A fan's rear guard has nine rings of 2.5 mm wire, held at three places 120 degrees apart, and needs a brace midway between them, 90,000 a year in all. The datum is the front face of the motor's cup, 116 mm across: the ring centres lie on a cone from 68 mm radius, 17 mm behind, to 153.5 mm radius, 6 mm ahead; an inner cone's lip, 100 to 107 mm in radius, lies in line with them, and an outer cone flares at 45 degrees to 315 mm across, 16 mm ahead. The last ring is 8.9 mm from that cone, and a 12 mm test finger that forces it with 10 N must not get through.

Between its main supports the last ring spans 321 mm. Taken as a straight beam with fixed ends, it gives 4.3 mm under 10 N and opens the 8.9 mm gap to 13 mm, so the finger passes. A brace in the middle cuts that to about 0.5 mm.

The brace is one 3.2 mm steel wire, S355, formed on a wire bender. It runs along the front of the rings, where it also meets the inner cone's lip. Each ring sinks about 0.2 mm into it at the weld, but the last only 0.14 mm, as the outer bend has just begun there.

Both ends are turned so that they lie along their neighbours and give long welds in place of a point. The inner end turns back along the cup's wall, with about 8 mm of straight contact. The outer end folds forward at 45 degrees and follows the inside of the outer cone for about 10 mm. The bends have an inside radius of one wire diameter.

The part in FreeCAD (millimetres):

```python
"""Guard spoke. Z runs forward along the fan's axis, from 3 mm behind the front face of the motor's cup."""

import FreeCAD as App
import Part
from FreeCAD import Vector
from math import sin, sqrt, tan

CUP_R = 58
SPOKE_D = 3.2
SPOKE_BEND = 4.8
GUARD_SET_DOWN = 0.2
WEB_OFFSET = 10
GUARD_D = 2.5
GUARD_FIRST = 68
GUARD_Z, GUARD_SLOPE, GUARD_ROOT_Z, GUARD_KNEE_R, GUARD_LAP = -13, 0.275, -26, 159.75, 13


def line(corners):
    """A line in the XZ plane through (x, z) corners; the inner ones have a bend radius as well."""
    points = [Vector(c[0], 0, c[1]) for c in corners]
    edges = []
    last = points[0]
    for before, corner, after, c in zip(points, points[1:], points[2:], corners[1:-1]):
        back, ahead = (before - corner).normalize(), (after - corner).normalize()
        half = back.getAngle(ahead) / 2
        setback = c[2] / tan(half)
        start, end = corner + back * setback, corner + ahead * setback
        middle = corner + (back + ahead).normalize() * (c[2] / sin(half) - c[2])
        edges += [Part.LineSegment(last, start).toShape(), Part.Arc(start, middle, end).toShape()]
        last = end
    edges.append(Part.LineSegment(last, points[-1]).toShape())
    return Part.Wire(edges)


def web_edge(r):
    return r, GUARD_Z + GUARD_SLOPE * (r - GUARD_FIRST)


def guard_z(r):
    return web_edge(sqrt(r**2 - WEB_OFFSET**2))[1] - GUARD_D / 2 + GUARD_SET_DOWN


def guard_spoke_path():
    """It laps the motor cup, runs along the front of the rings, and laps the outer cone."""
    root, ahead = CUP_R + SPOKE_D / 2, ((GUARD_D + SPOKE_D) / 2 - GUARD_SET_DOWN) * sqrt(1 + GUARD_SLOPE**2)
    knee_z = guard_z(GUARD_KNEE_R) + ahead
    return line([(root, GUARD_ROOT_Z), (root, guard_z(root) + ahead, SPOKE_BEND), (GUARD_KNEE_R, knee_z, SPOKE_BEND),
                 (GUARD_KNEE_R - GUARD_LAP, knee_z + GUARD_LAP)])


path = guard_spoke_path()
d = SPOKE_D

profile = Part.Wire([Part.makeCircle(d / 2, Vector(CUP_R + d / 2, 0, GUARD_ROOT_Z))])
result = path.makePipeShell([profile], True, False, 1)
Part.show(result)
```
